People carry a 1 kg window cleaning robot by this piece, and may tear it off the glass with 150 N. Heights are from the glass, and x and y from the robot's middle.

It stands in a round recess of 65.4 mm in the housing's top, at z = 74.2, over four 3.2 mm screw holes at a radius of 25.5 mm and 35, 145, 215 and 325°. The screws, 2.9 mm thread-forming, come from below and reach z = 81.5. A fan motor 36 mm across rises through the recess to z = 80.2, with its lead and cooling air.

On top, at z = 108, sits a separate rim, 83 x 116 mm with half-round ends, whose inside is 78.8 mm wide. Its four screw lugs rest at z = 110.5, at (±12, ±40.5), for 2.2 mm screws. Fingers need room between rim and housing. We make 50,000 a year in damp rooms.

A hand must hook under the piece, and a motor must fit inside it, so it is a hollow cup that flares upward. The foot is 64 x 65 mm; the top reaches 82 x 115 mm. The ends overhang the foot by 25 mm, which is where the fingers go.

ABS, injection moulded with walls of 2 to 3 mm, suits the screws and the damp. Inside and outside both widen upward, so the core draws out at the top and no slide is needed.

Four bosses, 6 mm across and ending 9 mm above the foot, take the screws from below. A pull straight up the middle puts 150 / 4 = 37.5 N on each. A pull at one end, 57.5 mm from the middle, pries the foot about its far edge, 90 mm away. The screws stand 47.1 and 17.9 mm from that edge, so each of the near two carries 150 x 90 x 47.1 / (2 x (47.1² + 17.9²)) = 125 N. Over some 4.5 mm of full thread that is 125 / (π x 2.9 x 4.5) = 3 MPa of shear, and ABS stands about 20, so the threads hold. The floor has a 41 mm opening with a 22 x 57 mm slot for the motor, its lead and its air.

Four slim posts grow out of the flared wall to z = 110.5 and carry the rim's lugs. A step 1.1 mm high, 78.4 mm wide, centres the rim with 0.2 mm of play a side.

CAD program (CadQuery, mm):

```python
"""Grip neck."""

import math
import cadquery as cq

DRAFT = 0.7  # degrees, on bosses, posts and screw holes
LEAN = math.tan(math.radians(DRAFT))
WALL = 2.0
BOSS_D = 6.2
PILOT_D = 2.3
SMALL_BOSS_D = 5.0
SMALL_PILOT_D = 1.7
LEAD_IN = 0.3
NECK_Z, NECK_TOP_Z = 74.2, 108
NECK_ROWS = [(NECK_Z, 32, 32.5), (84, 32.7, 34.8), (93, 34.4, 40.2), (101, 37.5, 49), (106.5, 40.9, 57.4)]
NECK_ROOM = [(NECK_Z + WALL, 30, 30.7), (84.6, 30.7, 32.9), (94, 32.5, 38.4), (102.4, 35.7, 47.6), (107, 38, 54.5)]
NECK_SCREW_R, NECK_SCREW_ANGLES, NECK_BOSS_L = 25.5, (35, 145, 215, 325), 9
THROAT_D, THROAT_SLOT = 41, (22, 57)  # lets the fan motor, its lead and its cooling air into the grip
CAP_STRAIGHT = 16.5
RIM_CATCH_Z = 110.5
TOP_Z = 120
RIM_SCREW = (12, 40.5)


def polar(r, angle):
    return (r * math.cos(math.radians(angle)), r * math.sin(math.radians(angle)))


def post(at, d, z0, z1):
    """A round boss or core: d across at z0, drafted toward z1."""
    high = abs(z1 - z0)
    return cq.Solid.makeCone(d / 2, d / 2 - high * LEAN, high, cq.Vector(*at, z0), cq.Vector(0, 0, z1 - z0))


def rod(at, d, z0, z1):
    """A plain cylinder from z0 to z1."""
    return cq.Workplane("XY", origin=(*at, z0)).circle(d / 2).extrude(z1 - z0)


def lead_in(at, d, z0, z1):
    return cq.Solid.makeCone(d / 2 + LEAD_IN, d / 2 - LEAD_IN, 2 * LEAD_IN, cq.Vector(*at, z0), cq.Vector(0, 0, z1 - z0))


def pilot(at, d, z0, z1):
    """A drafted hole from its mouth at z0 to z1, d across half way down."""
    mouth = d + abs(z1 - z0) * LEAN
    return cq.Workplane(obj=post(at, mouth, z0, z1)).union(lead_in(at, mouth, z0, z1))


def race(section, straight):
    """A section, given by its (x, z) corners, run round a track of two straights along y and two half circles."""
    end = cq.Workplane("XZ").polyline(section).close().revolve(180, (0, 0, 0), (0, 1, 0)).translate((0, straight, 0))
    side = cq.Workplane("XZ").polyline(section).close().extrude(straight, both=True)
    half = end.union(side)
    return half.union(half.rotate((0, 0, 0), (0, 0, 1), 180))


def oval(length, width, z):
    """An outline by half length and half width: two straights and two half circles."""
    y = length - width
    return (
        cq.Workplane("XY", origin=(0, 0, z))
        .moveTo(width, -y)
        .lineTo(width, y)
        .threePointArc((0, length), (-width, y))
        .lineTo(-width, -y)
        .threePointArc((0, -length), (width, -y))
        .close()
        .val()
    )


def throat(z0, z1):
    slot = cq.Workplane("XY", origin=(0, 0, z0)).rect(*THROAT_SLOT).extrude(z1 - z0).edges("|Z").fillet(3)
    return cq.Workplane("XY", origin=(0, 0, z0)).circle(THROAT_D / 2).extrude(z1 - z0).union(slot)


NECK_SCREWS = [polar(NECK_SCREW_R, a) for a in NECK_SCREW_ANGLES]
RIM_SCREWS = [(i * RIM_SCREW[0], k * RIM_SCREW[1]) for i in (1, -1) for k in (1, -1)]


def neck_body(rows):
    return cq.Workplane(obj=cq.Solid.makeLoft([oval(length, width, z) for z, width, length in rows]))


band_z, band_w, _ = NECK_ROWS[-1]
room_z, room_w, _ = NECK_ROOM[-1]
room = neck_body(NECK_ROOM).union(
    race([(0, room_z), (room_w, room_z), (room_w + 0.2, TOP_Z), (0, TOP_Z)], CAP_STRAIGHT)
)
band = race(
    [
        (0, band_z),
        (band_w, band_z),
        (band_w + 0.1, NECK_TOP_Z),
        (39.2, NECK_TOP_Z),
        (39.1, NECK_TOP_Z + 1.1),
        (0, NECK_TOP_Z + 1.1),
    ],
    CAP_STRAIGHT,
)
neck = neck_body(NECK_ROWS).union(band).cut(room)
for at in NECK_SCREWS:
    neck = neck.union(post(at, BOSS_D - 0.2, NECK_Z + 1, NECK_Z + NECK_BOSS_L))
for at in RIM_SCREWS:
    limit = neck_body([(z, w - 0.8, l - 1) for z, w, l in NECK_ROWS]).union(rod(at, 8, band_z - 1, TOP_Z))
    neck = neck.union(cq.Workplane(obj=post(at, SMALL_BOSS_D + 0.2, 90, RIM_CATCH_Z)).intersect(limit))
for at in NECK_SCREWS:
    neck = neck.cut(pilot(at, PILOT_D, NECK_Z, NECK_Z + NECK_BOSS_L))
for at in RIM_SCREWS:
    neck = neck.cut(pilot(at, SMALL_PILOT_D, RIM_CATCH_Z, 98.3))
neck = neck.cut(throat(NECK_Z - 1, NECK_Z + 3))

result = neck
```
